- Upper arm of a laboratory robot: carries the elbow and houses its belt drive.
- Datum: elbow axis and arm underside; y runs along the arm, z up (mm).
- Carriage: upright face at y 286, M4 threads at x ±19, z 9.5 and 19.
- Elbow housing, below: M4 threads on a 48 circle at 45°, bearing 37 across. A 33 hub turns up through the floor.
- Pulleys: 54 across at y 0, 17.5 at y 266.4; belt z 9 to 18. The motor hangs below, M3 threads on a 28 circle at 45°, and needs 1 mm of tensioning each way.
- Slip-ring fork: M3 at y 34 and 41, z 28.
- Lid, 2 thick, from y 47: M3 at x ±29 every 45 from y 52, and at x 0, y 76 and 170, where each screw also holds a cable clip 1.5 thick.
- Cover screws, M3, pass at y 100 and (±20, 225).
- Cable clip: M3 in the right side, y 247.5, z 12.
- Covers leave 65 of width.
- Load: 5 Nm twist; the plate is 382 from the elbow.
- 200 a year.

Twist governs. A channel 64 mm wide and 28 mm high with a 5 mm floor and 6 mm walls has a torsion constant of only about 6,000 mm⁴. Over 240 mm, 5 Nm would turn it 7.7 mrad, and the plate would sink 3 mm. With the lid screwed on, it is a closed box of about 190,000 mm⁴, and the same length costs the plate 0.1 mm. So the walls are made wide enough to take a row of M3 threads.

I mill it from solid 6061, in one pocket from above. The walls thin to 3 mm beside the large pulley. Three pillars stand inside the belt's loop: one for the fork, two for the lid's middle screws. A 34.5 mm hole passes the hub, and its edge covers the bearing's outer ring.

The motor's four screws run in slots 5.4 mm long, and its pulley passes a larger slot, so the belt is tensioned by sliding the motor.

The part in CadQuery (millimetres):

```python
"""Arm frame."""

import cadquery as cq

ROOT = 286
ARM_H = 28
ARM_FLOOR = 5
ARM_LID = 2
ELBOW_CENTRES = 266.4
FORK_HOLES = (34, 41)
LID_CLIPS = [(0, 170), (0, 76)]
PITCH = {3: 0.5}
CLEAR = {3: 3.4, 4: 4.5}


def tap(places, z, d, length):
    """Threads that go two pitches past the screw's tip, drilled two more."""
    depth, core, more = length + 2 * PITCH[d], d - PITCH[d], 2 * PITCH[d]
    drill = (
        cq.Workplane("XZ")
        .polyline([
            (0, 0),
            (d / 2, 0),
            (d / 2, -depth),
            (core / 2, -depth),
            (core / 2, -depth - more),
            (0, -depth - more - 0.3 * core),
        ])
        .close()
        .revolve(360, (0, 0, 0), (0, 1, 0))
        .val()
    )
    return (
        cq.Workplane("XY", origin=(0, 0, z))
        .pushPoints(places)
        .eachpoint(lambda loc: drill.moved(loc), True)
    )


# Outer body
frame = (
    cq.Workplane("XY")
    .box(64, ROOT, ARM_H, centered=(True, False, False))
    .edges("|Z and >Y")
    .fillet(2)
    .union(cq.Workplane("XY").circle(32).extrude(ARM_H))
)

# Pocket
floor = cq.Workplane("XY", origin=(0, 0, ARM_FLOOR))
pocket = (
    floor
    .polyline([(29, 0), (26, 45), (26, ROOT - 5), (-26, ROOT - 5), (-26, 45), (-29, 0)])
    .close()
    .extrude(ARM_H - ARM_FLOOR)
    .edges("|Z and >Y")
    .fillet(3.5)
)
frame = frame.cut(pocket).cut(floor.circle(29).extrude(ARM_H - ARM_FLOOR))

# Fork block and lid clip pillars
fork_block = (
    cq.Workplane("XY")
    .center(0, sum(FORK_HOLES) / 2)
    .rect(10, FORK_HOLES[1] - FORK_HOLES[0] + 8)
    .extrude(ARM_H)
    .edges("|Z")
    .fillet(3)
)
pillars = (
    cq.Workplane("XY", origin=(0, 0, ARM_LID))
    .pushPoints(LID_CLIPS)
    .circle(5)
    .extrude(ARM_H - ARM_LID)
)
frame = frame.union(fork_block).union(pillars)

# Elbow bearing and servo openings
base = cq.Workplane("XY")
servo = cq.Workplane("XY", origin=(0, ELBOW_CENTRES, 0))
frame = (
    frame
    .cut(base.circle(34.5 / 2).extrude(ARM_FLOOR))
    .cut(servo.slot2D(20.5, 18.5, 90).extrude(ARM_FLOOR))
    .cut(
        servo.polarArray(14, 45, 360, 4, rotate=False)
        .slot2D(5.4, 3.4, 90)
        .extrude(ARM_FLOOR)  # tensions the belt
    )
)

# Clearance holes: arm screws, elbow collar screws, arm cover screws
frame = (
    frame
    .cut(
        cq.Workplane("XZ", origin=(0, ROOT, 0))
        .pushPoints([(x, z) for x in (-19, 19) for z in (9.5, 19)])
        .circle(CLEAR[4] / 2)
        .extrude(5)
    )
    .cut(base.polarArray(24, 45, 360, 4).circle(CLEAR[4] / 2).extrude(ARM_FLOOR))
    .cut(
        base.pushPoints([(-20, 225), (20, 225), (0, 100)])
        .circle(CLEAR[3] / 2)
        .extrude(ARM_FLOOR)
    )
)

# Threads: elbow fork screws, arm lid screws, arm clip screw
lid_screws = [(x, y) for x in (-29, 29) for y in range(52, ROOT, 45)]
frame = (
    frame
    .cut(tap([(0, y) for y in FORK_HOLES], ARM_H + 1.5, 3, 6))
    .cut(tap(lid_screws, ARM_H + ARM_LID, 3, 8))
    .cut(tap(LID_CLIPS, ARM_H + ARM_LID + 1.5, 3, 8))
    .cut(cq.Workplane("YZ", origin=(25, 247.5, 12)).circle(1.5).extrude(8))
)

result = frame
```
